A cooling fan, 60 × 60 × 25 mm, blows room air through a hatch in the rear wall of a furnace's casing, and one cover a furnace, 300 a year, must close the hatch, carry the fan and guard it, so that a technician can draw fan and cover out together from behind. From the hatch's centre, the opening is 62 mm wide and 92 mm high, M4 threads in the wall stand 24 mm to each side and 54 mm above and below, and the flat wall is free for 36 mm to each side, between a column and the casing's rounded corner. The fan has a 57 mm bore, four M4 holes on a 50 mm square and a rotor 1 mm behind its intake face; fingertips must not reach it (ISO 13857), and the cover has to be earthed through its screws.

One flat plate can be cover, fan mount and finger guard. It is laser cut from 1.5 mm galvanised sheet and left unpainted, so that toothed washers under the screw heads earth it.

It measures 68 × 124 mm. In width there are only 72 mm of free wall, and the hatch takes 62 of them, which leaves no room for screws beside it. They sit above and below, in 4.5 mm holes 8 mm beyond the hatch's edge.

Four 4 mm holes on the fan's 50 mm square take pressed-in studs, and the fan hangs on these against the plate's inner face.

The grille is nine slots, 4 mm wide at 6 mm pitch. Their lengths, from 31 to 57 mm, follow the fan's bore, and they open about 65% of it. The rotor runs 2.5 mm behind the outer face, and a 4 mm slot needs 2 mm, so no separate guard is fitted.

The model, in build123d:

```python
"""Fan plate. Cover of the hatch and grille of the fan, which hangs on its four studs.

The origin is the middle of the furnace's casing: the hatch's centre lies at x = -86, y = 115, z = 0; y points out of the rear wall and z up.
"""

import math
from build123d import *

SHEET = 1.5  # the plate's thickness
CLEAR = {3: 3.4, 4: 4.5, 5: 5.5, 6: 6.6}  # clearance holes
M4 = (4, 0.7)
BODY_D = 230
BACK = BODY_D / 2
FAN_X = -86
FAN_T = 25
FAN_PITCH = 50
FAN_BORE = 57
FAN_PLATE = (68, 124)
HATCH_PITCH = (48, 108)
GRILLE_W = 4
GRILLE_PITCH = 6
INLET_ROWS = 9
CUT = Mode.SUBTRACT
X = Vector(1, 0, 0)
Y = Vector(0, 1, 0)
BOTH = (-1, 1)
FAN_SEAT = Plane((FAN_X, BACK, 0), x_dir=X, z_dir=Y).location  # where the fan's plate lies on the rear wall
BLOWER = FAN_SEAT * Pos(0, 0, -FAN_T)  # the fan's outlet face
HATCH_SCREWS = [FAN_SEAT * Pos(i * HATCH_PITCH[0] / 2, j * HATCH_PITCH[1] / 2, SHEET) for i in BOTH for j in BOTH]
FAN_STUDS = [BLOWER * Pos(i * FAN_PITCH / 2, j * FAN_PITCH / 2, FAN_T + SHEET) for i in BOTH for j in BOTH]

with BuildPart() as plate:
    with BuildSketch(FAN_SEAT):
        RectangleRounded(*FAN_PLATE, 4)
        for k in range(INLET_ROWS):
            z = (k - (INLET_ROWS - 1) / 2) * GRILLE_PITCH
            with Locations((0, z)):
                SlotOverall(round(math.sqrt(FAN_BORE**2 - 4 * z**2)), GRILLE_W, mode=CUT)
    extrude(amount=SHEET)
    for places, d in ((HATCH_SCREWS, CLEAR[4]), (FAN_STUDS, M4[0])):
        with Locations(*places):
            Hole(d / 2, SHEET)

result = plate.part
```
